- The job: a seat round the opening of a drone's nose. It locates the removable hatch sideways and carries its rain seal.
- Hull below, wall 2 mm; hatch above, wall 1.4 mm; both polycarbonate. They meet in one flat plane, which falls 9.5° towards the nose.
- Outside half widths in that plane, by distance from the nose: 76 at 130 mm, 95 at 200, 111 at 290, 122 at 400 and 128 at 540.
- Close to the plane the sides lean inward, by 0.25 mm per mm going up and 0.16 going down.
- A flat, upright bulkhead closes the rear at 540 mm.
- The seal is foam tape, 6 mm wide and 3 mm thick, squeezed to 2 mm by a strip inside the hatch.
- Batteries are lifted out through the opening, so keep it wide.
- Hand loads only; damp air. 60 aircraft a year, one each.

A flat seat in a flat plane can be cut from sheet. Birch plywood, 6 mm thick and laser cut, needs no tool and bonds well to the hull once the char is sanded off its outer edge. Part of it lies outside the tape, where rain gets in, and bare plywood would swell there. So it must be a waterproof-glued grade, and be varnished all over except on the lower half of its outer edge, which takes the adhesive. The varnish must be dry before the strip is bonded, as its solvents can crack the polycarbonate hull.

I set it half below the parting plane and half above. The lower 3 mm is bonded inside the hull. The upper 3 mm stands proud, and the hatch laps over it, so the hatch can't slide sideways.

A laser leaves square edges, but the walls lean. At each station the outline therefore takes the smaller of two widths: inside the hull at the lower face, and inside the hatch at the upper one. Adhesive fills the rest below, and above there is at least 0.2 mm for the hatch to slip on.

Along the sides the strip is 9 to 11 mm wide, and widest at the bulkhead. That carries the 6 mm tape with a margin and takes little from the opening. It is a U, open at the rear, and stops just short of the bulkhead.

CAD program (OpenSCAD, mm):

```openscad
// Sill.

$fn = 96;

UPPER = 1;
LOWER = -1;
FIT = 0.15;  // bond line round a rib, frame or tube
RIB = 3;
HULL_WALL = 2;
DECK_WALL = 1.4;
HATCH_END = 540;
CHINE_RISE = 9.5;
TOP_LEAN = 0.25;  // slope of the sides at the chine
HULL_LEAN = 0.16;
BODY = [  // x, half width, top, belly, fullness above and below
    [0, 3, -88, -93, 2, 2], [3, 8, -82, -98, 2, 2], [10, 15, -74, -104, 2, 2], [30, 29, -61, -116, 2.1, 2],
    [70, 51, -40, -134, 2.2, 2.1], [130, 76, -16, -155, 2.2, 2.3], [200, 95, 3, -171, 2.2, 2.6], [290, 111, 21, -180, 2.2, 2.9],
    [400, 122, 36, -180, 2.2, 3.2], [540, 128, 49, -176, 2.2, 3.3], [700, 130, 57, -169, 2.1, 3.3], [860, 126, 58, -162, 2.1, 3.3],
    [980, 116, 53, -151, 2.2, 3.1], [1060, 102, 45, -140, 2.2, 2.9], [1120, 85, 34, -128, 2.2, 2.7], [1135, 80, 30, -124, 2.2, 2.7]];
SILL = 6;
RIM_W = 8;
SEAL_GAP = 2;


// Running total of v, from 0.
function accumulate(v) =
    [for (i = 0, s = 0; i <= len(v); s = s + (i < len(v) ? v[i] : 0), i = i + 1) s];

// How many of the rising values v are not above x.
function bisect(v, x) = len([for (a = v) if (a <= x) 1]);

// Point at t = 0..1 on the cubic from a to b that leaves along p and arrives along q.
function hermite(a, b, p, q, t) =
    let (u = 1 - t)
    (1 + 2 * t) * u * u * a + t * u * u * p + t * t * (3 - 2 * t) * b - t * t * u * q;

// Slope at the first of four points, of the cubic through them.
function end_slope(p, t) =
    let (w = [for (j = [1:3])
            let (a = t[j % 3 + 1], b = t[(j + 1) % 3 + 1])
            (t[0] - a) * (t[0] - b) / ((t[j] - t[0]) * (t[j] - a) * (t[j] - b))])
    w * [for (j = [1:3]) p[j] - p[0]];

function inner_slopes(p, h, last, g, c = 0, i = 0) =
    let (rest = i == len(h) - 1 ? [last] :
            let (a = h[i], b = h[i + 1],
                 w = 2 * (a + b) - b * c,
                 r = 3 * (b / a * (p[i + 1] - p[i]) + a / b * (p[i + 2] - p[i + 1])))
            inner_slopes(p, h, last, (r - b * g) / w, a / w, i + 1))
    concat([g - c * rest[0]], rest);

// Slopes at the points p of the smooth curve through them, whose spans are h long.
function spline_slopes(p, h) =
    let (t = accumulate(h), n = len(h))
    inner_slopes(p, h,
        end_slope([for (i = [0:3]) p[n - i]], [for (i = [0:3]) t[n - i]]),
        end_slope(p, t));

// Rows at even steps, on curves that pass through the given ones and never overshoot them.
function eased(rows, step) =
    let (n = len(rows) - 1,
         steps = [for (k = [0:n - 1])
            let (d = rows[k + 1] - rows[k])
            norm([d[0], max([for (j = [1:len(d) - 1]) abs(d[j])])])],
         rates = [for (k = [0:n - 1]) (rows[k + 1] - rows[k]) / steps[k]],
         slopes = [for (k = [0:n])
            k == 0 ? rates[0] :
            k == n ? rates[n - 1] :
            [for (j = [0:len(rows[0]) - 1])
                let (p = rates[k - 1][j], q = rates[k][j])
                p * q > 0 ? 2 * p * q / (p + q) : 0]],
         run = accumulate(steps),
         count = round(run[n] / step))
    [for (i = [0:count])
        let (s = run[n] * i / count,
             k = min(bisect(run, s) - 1, n - 1),
             h = steps[k])
        hermite(rows[k], rows[k + 1], slopes[k] * h, slopes[k + 1] * h, (s - run[k]) / h)];

// Half a section at x, from -half over the crown to half. n: 2 an ellipse, 4 nearly square; its sides lean in from the base.
function arch(x, half, base, crown, n, lean, count = 12) =
    let (inward = min(lean * abs(crown - base), 0.4 * half),
         fine = [for (k = [0:400])
            let (t = 180 * k / 400,
                 r = k > 0 && k < 400 ? pow(sin(t), 2 / n) : 0)
            [x, -(half - inward * r) * sign(cos(t)) * pow(abs(cos(t)), 2 / n), base + (crown - base) * r]],
         run = accumulate([for (k = [0:399]) norm(fine[k + 1] - fine[k])]))
    [for (k = [0:count])
        k == 0 ? fine[0] :
        k == count ? fine[400] :
        let (s = run[400] * k / count, i = bisect(run, s) - 1)
        fine[i] + (fine[i + 1] - fine[i]) * (s - run[i]) / (run[i + 1] - run[i])];

// Direction of a line of points, or of a line of sections, at its item k.
function way(line, k) =
    k == 0 ? 4 * line[1] - 3 * line[0] - line[2] :
    k == len(line) - 1 ? 3 * line[k] - 4 * line[k - 1] + line[k - 2] :
    line[k + 1] - line[k - 1];

// The grid moved down by depth at its crown, and as far square to its skin elsewhere. Its first and last sections stay flat.
function inset(grid, depth) =
    let (last = len(grid) - 1,
         out = [for (i = [0:last])
            let (along = way(grid, i))
            [for (j = [0:len(grid[i]) - 1])
                let (n = cross(way(grid[i], j), along[j]))
                grid[i][j] + n * depth / norm(n)]],
         j = floor(len(grid[0]) / 2))
    [for (i = [0:last])
        i > 0 && i < last ? out[i] : [for (p = out[i]) [out[i][j][0], p[1], p[2]]]];

// Height of the fuselage's widest line, which eases into z = 0 at the hatch's end.
function chine(x) = -25 * tan(CHINE_RISE) * ln(1 + exp((HATCH_END - x) / 25));

// The fuselage above (1) or below (-1) the chine; each starts a little beyond it.
function body_grid(face) =
    let (past = face > 0 ? 0.6 : 3.5,
         lean = face > 0 ? TOP_LEAN : HULL_LEAN,
         rows = eased(BODY, 7),
         picked = concat([0, 1, 2, 4, 7, 11, 16], [for (k = [22:7:len(rows) - 5]) k], [len(rows) - 1]))
    [for (k = picked)
        let (r = rows[k], x = r[0])
        arch(x, r[1] + lean * past, chine(x) - face * past, face > 0 ? r[2] : r[3], face > 0 ? r[4] : r[5], lean)];

UPPER_GRID = body_grid(UPPER);
LOWER_GRID = body_grid(LOWER);

// The half section of a grid at x, as points [y, z].
function cut_across(grid, x) =
    [for (j = [0:len(grid[0]) - 1])
        let (line = [for (row = grid) row[j]],
             i = min(bisect([for (p = line) p[0]], x), len(line) - 2),
             near = [for (k = [i - 2:i + 1]) line[k]],
             w = [for (k = [0:3])
                let (a = near[k][0],
                     o = [for (m = [0:3]) if (m != k) near[m][0]])
                (x - o[0]) * (x - o[1]) * (x - o[2]) / ((a - o[0]) * (a - o[1]) * (a - o[2]))])
        w * [for (p = near) [p[1], p[2]]]];

// The y at which a span of a section, which runs from its crown to the chine, passes the height z.
function y_at(a, b, p, q, z, face, lo = 0, hi = 1, turns = 40) =
    let (t = (lo + hi) / 2, spot = hermite(a, b, p, q, t))
    turns == 0 ? spot[0] :
    face * (spot[1] - z) > 0 ? y_at(a, b, p, q, z, face, t, hi, turns - 1) :
    y_at(a, b, p, q, z, face, lo, t, turns - 1);

// Half the fuselage's width at (x, z), so far under its outside.
function half_width(x, z, depth) =
    let (face = z > chine(x) ? UPPER : LOWER,
         section = cut_across(inset(face == UPPER ? UPPER_GRID : LOWER_GRID, face * depth), x),
         n = len(section) - 1,
         m = spline_slopes(section, [for (i = [1:n]) 1]),
         k = max([for (i = [n / 2:n - 1]) if (i == n / 2 || face * (section[i][1] - z) > 0) i]))
    y_at(section[k], section[k + 1], m[k], m[k + 1], z, face);

// Half of the largest outline along the hatch's rim that fits at each level: a height over the rim, and a depth under the outside.
function rim_line(nose, levels) =
    let (places = concat([10, 20, 35, 55, 80, 110, 150], [for (x = [200:50:HATCH_END - 1]) x], [HATCH_END + 4]))
    concat([[nose, 0]], [for (x = places)
        [x, min([for (level = levels)
            let (run = x - HATCH_END, height = level[0])
            half_width(HATCH_END + run * cos(CHINE_RISE) - height * sin(CHINE_RISE),
                       run * sin(CHINE_RISE) + height * cos(CHINE_RISE), level[1])])]]);

function hatch_line() = rim_line(3, [[SILL / 2 + SEAL_GAP + RIB, DECK_WALL + FIT]]);

// The face inside such a line.
module rim_face(line, margin = 0) {
    half = concat([line[0] + [1.6 * margin, 0]],
                  [for (i = [(margin > 2 ? 2 : 1):len(line) - 1]) line[i] - [0, margin]]);
    points = concat([for (i = [len(half) - 1:-1:1]) [half[i][0], -half[i][1]]], half);
    n = len(points) - 1;
    h = [for (i = [0:n - 1]) norm(points[i + 1] - points[i])];
    m = spline_slopes(points, h);
    fine = $fn / 4;
    polygon(concat(
        [for (i = [0:n - 1], k = [0:fine - 1])
            hermite(points[i], points[i + 1], m[i] * h[i], m[i + 1] * h[i], k / fine)],
        [points[n]]));
}

module rim_strip(outside, inside, end, thick) {
    linear_extrude(height = thick)
        difference() {
            rim_face(outside);
            rim_face(hatch_line(), inside);
            translate([end, -200])
                square([100, 400]);
        }
}

// Half of it stands above the hull's rim: the hatch laps over it, and it carries the seal.
// z = 0 is its lower face, 3 mm under the parting plane; x runs aft along that plane, and is 540 at the bulkhead.
module sill() {
    rim_strip(rim_line(0, [[-SILL / 2, HULL_WALL + 0.1], [SILL / 2, DECK_WALL + 0.2]]),
              RIM_W, HATCH_END - 0.7, SILL);
}

sill();
```
